A slim HEPA panel, 1170 x 570 x 35 mm, has a frame of four rails. This is the long one. Sizes in mm from its outer face, or along it from its middle.

- Meet the 570 mm rails squarely, joined by corner keys whose legs are 8.7 x 31.7 in section.
- Hold two 0.6 mm screens and 6 mm of poured polyurethane, starting 12 from the outer face, and the filter pack's edge from 14.
- Upstream, bear a foam gasket from 3.5 to 11.5. It pushes with 0.12 N/mm: an estimated 400 N over 3,424 mm.
- Downstream, give the ceiling grid's gasket a flat face out to at least 17.5.
- Let M3 screws through the outer face into the keys, 7 above the downstream face, at ±556.5 and ±578.5.
- Leak no air and shed nothing: the downstream side is clean.
- 6,000 a year, two per filter.

A constant section with a hollow for the keys is an extrusion. In 6063-T6 it is sawn to 1170 mm with 45 degree mitres, drilled and left bare, so no paint can flake off it into the clean air.

The section is 35 x 20 mm with 1.5 mm walls. Its outer 12 mm is a closed box, whose 9 x 32 mm chamber takes the keys with 0.3 mm of play. The gasket lies over this box, and its two upright walls carry the load to the corners.

Two lips reach 8 mm further in. They keep the screens in and hide the 6 mm of polyurethane, and they make the downstream face 20 mm wide for the grid.

Held only at its ends, the rail bows by up to 5 × 0.12 × 1135⁴ / (384 × 69,000 × 25,000) = 1.5 mm, less as the foam eases. I accept that, since the grid then bears it.

Four 3.4 mm holes pierce the outer wall only.

The part in FreeCAD (millimetres):

```python
"""Long rail: x from mid-height toward the downstream face, y along it from its middle, z inward from its outer face."""

import FreeCAD as App
import Part
from FreeCAD import Vector

LENGTH = 1175
DEPTH = 170
EDGE = 9  # screws from the ends of the corner tab that they hold
M3_HOLE = 3.4
TAB_L = 40
TAB_TOP = 156
TAB_SCREW, TAB_PITCH, TAB_Y = (TAB_TOP + DEPTH) / 2, TAB_L - 2 * EDGE, (LENGTH - TAB_L) / 2
TAB_SCREWS = [(TAB_SCREW, end * TAB_Y + side * TAB_PITCH / 2) for end in (-1, 1) for side in (-1, 1)]  # they run on into the filter's corner keys
FILTER_L, FILTER_W, FILTER_H = 1170, 570, 35
FILTER_MIDDLE = DEPTH - FILTER_H / 2
RAIL_W, RAIL_BOX, RAIL_WALL = 20, 12, 1.5
CHAMBER_W, CHAMBER_H = RAIL_BOX - 2 * RAIL_WALL, FILTER_H - 2 * RAIL_WALL


def polygon_face(points):
    return Part.Face(Part.makePolygon(points + points[:1]))


def rail_section():
    """Double-walled, so that it carries the gasket's load from corner to corner."""
    outer = FILTER_H / 2
    inner = outer - RAIL_WALL
    channel = polygon_face([
        Vector(-outer, 0, 0),
        Vector(outer, 0, 0),
        Vector(outer, 0, RAIL_W),
        Vector(inner, 0, RAIL_W),
        Vector(inner, 0, RAIL_BOX),
        Vector(-inner, 0, RAIL_BOX),
        Vector(-inner, 0, RAIL_W),
        Vector(-outer, 0, RAIL_W),
    ])
    low, high = (RAIL_BOX - CHAMBER_W) / 2, (RAIL_BOX + CHAMBER_W) / 2
    chamber = polygon_face([
        Vector(-CHAMBER_H / 2, 0, low),
        Vector(CHAMBER_H / 2, 0, low),
        Vector(CHAMBER_H / 2, 0, high),
        Vector(-CHAMBER_H / 2, 0, high),
    ])
    return channel.cut(chamber).Faces[0]


def make_short_rail(length=FILTER_W):
    section = rail_section().translated(Vector(0, -length / 2, 0))
    rail = section.extrude(Vector(0, length, 0))
    mitres = polygon_face([
        Vector(-FILTER_H, -length / 2, 0),
        Vector(-FILTER_H, length / 2, 0),
        Vector(-FILTER_H, length / 2 - RAIL_W, RAIL_W),
        Vector(-FILTER_H, -length / 2 + RAIL_W, RAIL_W),
    ]).extrude(Vector(2 * FILTER_H, 0, 0))
    return rail.common(mitres)


rail = make_short_rail(FILTER_L)
holes = [Part.makeCylinder(M3_HOLE / 2, RAIL_WALL, Vector(x - FILTER_MIDDLE, y, 0)) for x, y in TAB_SCREWS]

result = rail.cut(holes)
Part.show(result)
```
